- The single lifting arm of a desktop robot, between a lift servo and a two-finger gripper.
- Datum: lift axis (y); x negative toward the gripper, y positive away from the column, z up; mm.
- Lift horn: hub ø7.2, arm 18 long and 1.6 thick pointing +z, outer face at y 0.9. An M2 x 8 screw enters the shaft from +y.
- Column face at y -1, with a 45° conical seat, ø39.4 there and 2.1 deep, against side knocks.
- Grip servo: shaft parallel to z at (-159.5, 7.2); ears rest at z -2.3, holes at x -140.35 and -168.15. Case 22.5 x 12, 15 deep below the ears; lead from its front end.
- Idler pivot at (-159.5, -12.6): washer seat at z 3.2, 2.9 screw entering 6.5.
- The servo's lead meets an extension socket, 17 x 10.2 x 4, which comes from the column. The joint must be reachable from outside.
- 10 g at 204 out; the whole arm must stay under 0.09 N·m.
- 200 a year.

The torque limit makes every gram count, so the bar is hollow: 7.5 by 21.2 mm with 1.2 mm walls, printed in PLA. Even 90 N·mm gives only 90/295 = 0.3 MPa. It prints lying on its lower edge, so bending runs along the layers.

The hollow is also the lead's duct. It narrows to a collar, where six small ribs crush on the extension socket. A window 25.5 mm long in the outer side makes the coupling reachable. A port of 11 by 4.8 mm with rounded edges passes the socket through from the column.

The hub has a pocket with crush ribs, so the horn has no play, and 3.4 mm of solid floor under the screw's head. Its cone stands 0.2 mm off the column's seat.

At the far end the bar widens into a wedge just big enough for both pivots. The servo's seat is open on the outer side, so the servo slides in with its lead.

CAD program (CadQuery, mm):

```python
"""Boom."""

import math
import cadquery as cq

FIT = 0.25  # a side, round bought parts
END_PLAY = 0.2
LEAD_IN = 0.4
CRUSH, CRUSH_RIB_R = 0.15, 0.5  # a side, of the ribs that grip the horn and the extension's socket
RIB_OFFSET = CRUSH_RIB_R - CRUSH
SMALL_PILOT = 1.6
SMALL_CLEAR = 2.4
SMALL_ROOM = 4.6
PIVOT_PILOT = 2.3
PIVOT_LENGTH = 19
SCREW_L = 8
TIP_ROOM = 0.6
WASHER_T = 0.5
SERVO_L, SERVO_W, SERVO_EARS, SERVO_EAR_T = 22.5, 12, 32.5, 2.5
SERVO_HOLE_PITCH = 27.8
SERVO_NOSE = 6  # output axis to the short end
SERVO_MID = SERVO_NOSE - SERVO_L / 2
SERVO_HOLES = [(SERVO_MID + side * SERVO_HOLE_PITCH / 2, 0) for side in (-1, 1)]
SERVO_TOP = 7
COLLAR_TOP = 11.8
HORN_ROOT_W, HORN_TIP_D, HORN_T = 5.6, 3.8, 1.6
HORN_FIT = 0.15
HORN_RIB_X = 5.5
PITCH_HORN_HUB_D = 7.2
PITCH_HORN_REACH = 18
HUB_WEB = 3.4  # printed floor between the horn's flat top and its screw's head
BOSS_D = 6.5
CONE_R = 19.6
CONE_H = 2
PITCH_HORN_Y = 0.9
HUB_R, HUB_NEAR, BOOM_NEAR, BOOM_FAR = 21.4, -0.8, 0, 7.5
BOOM_MID = (BOOM_NEAR + BOOM_FAR) / 2
BOOM_WALL = 1.2  # two beads
BOOM_TOP, BOOM_BOTTOM, BOOM_EDGE, BOOM_FAR_EDGE = -0.8, -22, 0.6, 1.8
RIDGES, RIDGE_STEP, RIDGE_W, RIDGE_DEPTH = 9, 3.2, 0.6, 0.2
HUB_PORT_AT, HUB_PORT, PORT_EDGE, PORT_RIM = (-8.2, -7.6), (11, 4.8), 0.7, 0.8  # it passes the extension's socket
WINDOW_X, WINDOW_L, WINDOW_H = -29.5, 25.5, 11.2  # in the boom's far side, for the coupling of the gripper's lead
COUPLING_X, COUPLING_Z, COUPLING_SLIDE, COUPLING_FUNNEL, COUPLING_STOP = -37, -14, 15.5, 8, 0.5  # the socket's mouth, and the collar that grips it
GRIP_X, GRIP_Y, GRIP_EAR_Z = -159.5, 7.2, -2.3
HOUSING = [(-132, BOOM_NEAR), (-160, -21), (-170.5, -1.5), (-170.5, 15), (-135, 15), (-132, BOOM_FAR)]
HOUSING_CORNERS = (3.5, 3, 1.5, 1.5)
WEDGE_LOW, WEDGE_HIGH = 0.4, 4
WEDGE_ROOM = [(-135, 2.4), (-135, -0.5), (-144, -7), (-165, -7), (-169, 0), (-169, 2.4)]
EAR_BOSS_H = 6.7
IDLER_POST_D = 8.5
SLEEVE_L = 12
MODULE = 1.1
TEETH = 18
GEAR_CENTRES = MODULE * TEETH
FINGER_Z, FINGER_T = COLLAR_TOP + 0.4, 5.6
IDLER_Y = GRIP_Y - GEAR_CENTRES
SLEEVE_TOP = GRIP_EAR_Z + FINGER_Z + FINGER_T + END_PLAY
IDLER_POST_TOP = SLEEVE_TOP - SLEEVE_L - WASHER_T
EXTENSION_W = 10.2
EXTENSION_T = 4


def polar(r, angle):
    return r * math.cos(math.radians(angle)), r * math.sin(math.radians(angle))


def across_y(y):
    """A workplane at y whose x and y are the piece's x and z; it extrudes toward -y."""
    return cq.Workplane("XZ", origin=(0, y, 0))


def along_x(x=0):
    """A workplane at x whose x and y are the piece's y and z."""
    return cq.Workplane("YZ", origin=(x, 0, 0))


SERVO_IN_BOOM = cq.Plane((GRIP_X, GRIP_Y, GRIP_EAR_Z), xDir=(-1, 0, 0), normal=(0, 0, 1))
HORN_IN_HUB = cq.Plane((0, PITCH_HORN_Y, 0), xDir=(0, 0, 1), normal=(0, 1, 0))
COUPLING_IN_BOOM = cq.Plane((COUPLING_X, BOOM_MID, COUPLING_Z), xDir=(0, 1, 0), normal=(-1, 0, 0))


def horn_outline(room, reach, hub_d):
    tip = reach - HORN_TIP_D / 2
    root_w, tip_w = HORN_ROOT_W / 2 + room, HORN_TIP_D / 2 + room
    return (
        cq.Sketch()
        .circle(hub_d / 2 + room)
        .polygon([(0, -root_w), (tip, -tip_w), (tip, tip_w), (0, root_w), (0, -root_w)])
        .push([(tip, 0)])
        .circle(tip_w)
        .reset()
        .clean()
    )


def crush_ribs(plane, places, length):
    """Ribs that hang from the plane and end in a lead-in."""
    rib = (
        cq.Workplane("XZ")
        .polyline([(0, 0), (CRUSH_RIB_R, 0), (CRUSH_RIB_R, -length), (0.1, -length - 0.6), (0, -length - 0.6)])
        .close()
        .revolve(360, (0, 0, 0), (0, 1, 0))
        .val()
    )
    return cq.Workplane(plane).pushPoints(places).eachpoint(lambda loc: rib.moved(loc), True)


def horn_ribs(plane, reach, hub_d):
    """Ribs that crush on a horn's flanks, tip and hub, so that it has no play."""
    tip = reach - HORN_TIP_D / 2
    flank = lambda x: (HORN_ROOT_W + (HORN_TIP_D - HORN_ROOT_W) * x / tip) / 2
    on_arm = [(x, side * (flank(x) + RIB_OFFSET)) for x in (HORN_RIB_X, tip - 1) for side in (-1, 1)]
    on_hub = [polar(hub_d / 2 + RIB_OFFSET, angle) for angle in (90, 180, 270)]
    return crush_ribs(plane, [*on_arm, *on_hub, (reach + RIB_OFFSET, 0)], HORN_T)


def duct_section(x, z, width, height, corner):
    u, v = width / 2, height / 2
    return (
        cq.Workplane("YZ", origin=(x, BOOM_MID, z))
        .polyline([
            (u, v - corner), (u - corner, v), (corner - u, v), (-u, v - corner),
            (-u, corner - v), (corner - u, -v), (u - corner, -v), (u, corner - v),
        ])
        .close()
    )


floor = BOOM_BOTTOM + BOOM_WALL

drop = -BOOM_BOTTOM
hub = (
    across_y(BOOM_FAR)
    .moveTo(0, -HUB_R)
    .threePointArc((0, HUB_R), polar(HUB_R, -45))
    .lineTo(HUB_R * math.sqrt(2) - drop, -drop)
    .lineTo(0, -drop)
    .close()
    .extrude(BOOM_FAR - HUB_NEAR)
    .faces(">Y").edges("%CIRCLE").chamfer(BOOM_FAR_EDGE)
)
groove = cq.Workplane(origin=(0, (HUB_NEAR + BOOM_FAR) / 2, HUB_R)).box(RIDGE_W, BOOM_FAR - HUB_NEAR, 2 * RIDGE_DEPTH)
for k in range(RIDGES):  # fine grooves across the crown
    hub = hub.cut(groove.rotate((0, 0, 0), (0, 1, 0), (k - RIDGES // 2) * RIDGE_STEP))

housing = cq.Workplane(origin=(0, 0, BOOM_BOTTOM)).polyline(HOUSING).close().extrude(WEDGE_HIGH - BOOM_BOTTOM)
for corner, radius in zip(HOUSING[1:], HOUSING_CORNERS):
    nearest = cq.selectors.NearestToPointSelector((*corner, (BOOM_BOTTOM + WEDGE_HIGH) / 2))
    housing = housing.edges("|Z").edges(nearest).fillet(radius)
edge = GRIP_Y - SERVO_W / 2 - FIT
housing = housing.cut(  # the top rises from the servo toward the idler
    along_x()
    .polyline([(HOUSING[1][1], WEDGE_HIGH), (edge, WEDGE_LOW), (edge, BOOM_TOP), (20, BOOM_TOP), (20, 10), (HOUSING[1][1], 10)])
    .close()
    .extrude(2 * GRIP_X)
)

# beside the servo, under a sloping roof
near, far, ridge = WEDGE_ROOM[2][1] - 1, WEDGE_ROOM[0][1] + 1, GRIP_EAR_Z - 0.5
room = (
    cq.Workplane(origin=(0, 0, floor))
    .polyline(WEDGE_ROOM)
    .close()
    .extrude(-floor)
    .intersect(
        along_x()
        .polyline([(near, floor), (far, floor), (far, ridge), (near, ridge - far + near)])
        .close()
        .extrude(2 * GRIP_X)
    )
)

# straight from the housing to a funnel and a collar, where six ribs crush on the extension's socket
start, collar = COUPLING_X - COUPLING_FUNNEL, EXTENSION_T + 2 * HORN_FIT
bore = duct_section(start, (BOOM_TOP + BOOM_BOTTOM) / 2, BOOM_FAR - BOOM_NEAR - 2 * BOOM_WALL, BOOM_TOP - BOOM_BOTTOM - 2 * BOOM_WALL, BOOM_WALL)
mouth = duct_section(COUPLING_X, COUPLING_Z, collar, EXTENSION_W - 2 * COUPLING_STOP, LEAD_IN)
x, y = EXTENSION_T / 2 + RIB_OFFSET, EXTENSION_W / 2 + RIB_OFFSET
duct = (
    bore.extrude(GRIP_X + SERVO_L / 2 - start)
    .union(cq.Workplane(obj=cq.Solid.makeLoft([bore.val(), mouth.val()], True)))
    .union(cq.Workplane(COUPLING_IN_BOOM).rect(collar, EXTENSION_W + 2 * HORN_FIT).extrude(-COUPLING_SLIDE))
    .cut(crush_ribs(COUPLING_IN_BOOM, [(side * u, v) for side in (-1, 1) for u, v in ((x, y / 2), (x, -y / 2), (0, side * y))], 3))
)

bar_l = 2 - HOUSING[0][0]
boom = (
    cq.Workplane(origin=(-bar_l, BOOM_NEAR, BOOM_BOTTOM))
    .box(bar_l, BOOM_FAR - BOOM_NEAR, BOOM_TOP - BOOM_BOTTOM, centered=False)
    .edges("|X and >Y").chamfer(BOOM_FAR_EDGE)
    .edges("|X and <Y").chamfer(BOOM_EDGE)
    .union(hub)
    .union(housing)
)

# Journal at the hub
journal = cq.Solid.makeCone(CONE_R, CONE_R - CONE_H, CONE_H, pnt=cq.Vector(0, HUB_NEAR, 0), dir=cq.Vector(0, -1, 0))
boom = boom.union(cq.Workplane(obj=journal))

# Window in the far side, under a sloping roof, and from it a port with round edges into the column
sill, eave = COUPLING_Z - WINDOW_H / 2, COUPLING_Z + WINDOW_H / 2
boom = boom.cut(
    along_x(WINDOW_X)
    .polyline([(BOOM_WALL, sill), (BOOM_FAR, sill), (BOOM_FAR, eave + BOOM_FAR - BOOM_WALL), (BOOM_WALL, eave)])
    .close()
    .extrude(WINDOW_L)
)
boom = boom.cut(
    across_y(BOOM_FAR)
    .center(*HUB_PORT_AT)
    .rect(HUB_PORT[0] + 2 * PORT_RIM, HUB_PORT[1] + 2 * PORT_RIM)
    .extrude(BOOM_FAR - BOOM_WALL)
    .edges("|Y").fillet(1 + PORT_RIM)
)
boom = boom.cut(
    across_y(BOOM_MID)
    .center(*HUB_PORT_AT)
    .rect(*HUB_PORT)
    .extrude(BOOM_MID - HUB_NEAR + CONE_H)
    .edges("|Y").fillet(1)
)
port_x, port_z = HUB_PORT[0] / 2 + PORT_RIM / 2, HUB_PORT[1] / 2 + PORT_RIM / 2
port_edges = cq.selectors.BoxSelector(
    (HUB_PORT_AT[0] - port_x, HUB_NEAR - CONE_H - PORT_RIM / 2, HUB_PORT_AT[1] - port_z),
    (HUB_PORT_AT[0] + port_x, BOOM_WALL + PORT_RIM / 2, HUB_PORT_AT[1] + port_z),
    boundingbox=True,
)
boom = boom.edges(port_edges).edges("not |Y").fillet(PORT_EDGE)
boom = boom.cut(duct)

# Horn pocket and screw
boom = boom.cut(
    cq.Workplane(HORN_IN_HUB)
    .placeSketch(horn_outline(HORN_FIT, PITCH_HORN_REACH, PITCH_HORN_HUB_D))
    .extrude(HUB_NEAR - CONE_H - PITCH_HORN_Y)
)
boom = boom.union(horn_ribs(HORN_IN_HUB, PITCH_HORN_REACH, PITCH_HORN_HUB_D))
screw = cq.Workplane(HORN_IN_HUB).workplane(offset=BOOM_FAR - PITCH_HORN_Y)
boom = boom.copyWorkplane(screw).cboreHole(SMALL_CLEAR, SMALL_ROOM, BOOM_FAR - PITCH_HORN_Y - HUB_WEB, depth=BOOM_FAR - HUB_NEAR)

# corbel for the rear ear, across the duct
wall, root = BOOM_FAR - BOOM_WALL, GRIP_EAR_Z - EAR_BOSS_H - 1.5
boom = boom.union(
    along_x(GRIP_X - SERVO_HOLES[0][0])
    .polyline([(wall, root), (wall, BOOM_TOP), (BOOM_WALL, BOOM_TOP), (BOOM_WALL, root + wall - BOOM_WALL)])
    .close()
    .extrude(BOSS_D / 2, both=True)
)

# Servo seat; it is open on the far side, where the servo slides in with its lead
boom = boom.cut(
    cq.Workplane(SERVO_IN_BOOM)
    .center(SERVO_MID + 1, 0)
    .rect(SERVO_EARS + 2 + 2 * FIT, SERVO_W + 2 * FIT)
    .extrude(SERVO_TOP)
)
boom = boom.cut(
    cq.Workplane(SERVO_IN_BOOM)
    .workplane(offset=floor - GRIP_EAR_Z)
    .center(SERVO_MID, FIT - SERVO_W / 2)
    .rect(SERVO_L + 2 * FIT, 2 * SERVO_W)
    .extrude(-floor)
)
boom = boom.cut(
    cq.Workplane(SERVO_IN_BOOM)
    .pushPoints(SERVO_HOLES)
    .circle(SMALL_PILOT / 2)
    .extrude(-(SCREW_L - SERVO_EAR_T + TIP_ROOM))
)

# Room in which the lead turns round the servo
boom = boom.cut(room)
front, nose, roof = WEDGE_ROOM[-1][0], GRIP_X - SERVO_NOSE, GRIP_EAR_Z - EAR_BOSS_H
boom = boom.cut(
    across_y(GRIP_Y - SERVO_W / 2 - 1)
    .polyline([(front, floor), (nose, floor), (nose, roof), (front, roof - nose + front)])
    .close()
    .extrude(-2 * SERVO_W)
)

# Flat seat for the idler's washer
idler = (GRIP_X, IDLER_Y, IDLER_POST_TOP)
boom = (
    boom.union(cq.Workplane(origin=idler).circle(IDLER_POST_D / 2).extrude(-IDLER_POST_TOP))
    .cut(cq.Workplane(origin=idler).circle(IDLER_POST_D / 2).extrude(WEDGE_HIGH))
    .cut(cq.Workplane(origin=idler).circle(PIVOT_PILOT / 2).extrude(-(IDLER_POST_TOP - SLEEVE_TOP + PIVOT_LENGTH + 1)))
)

result = boom
```
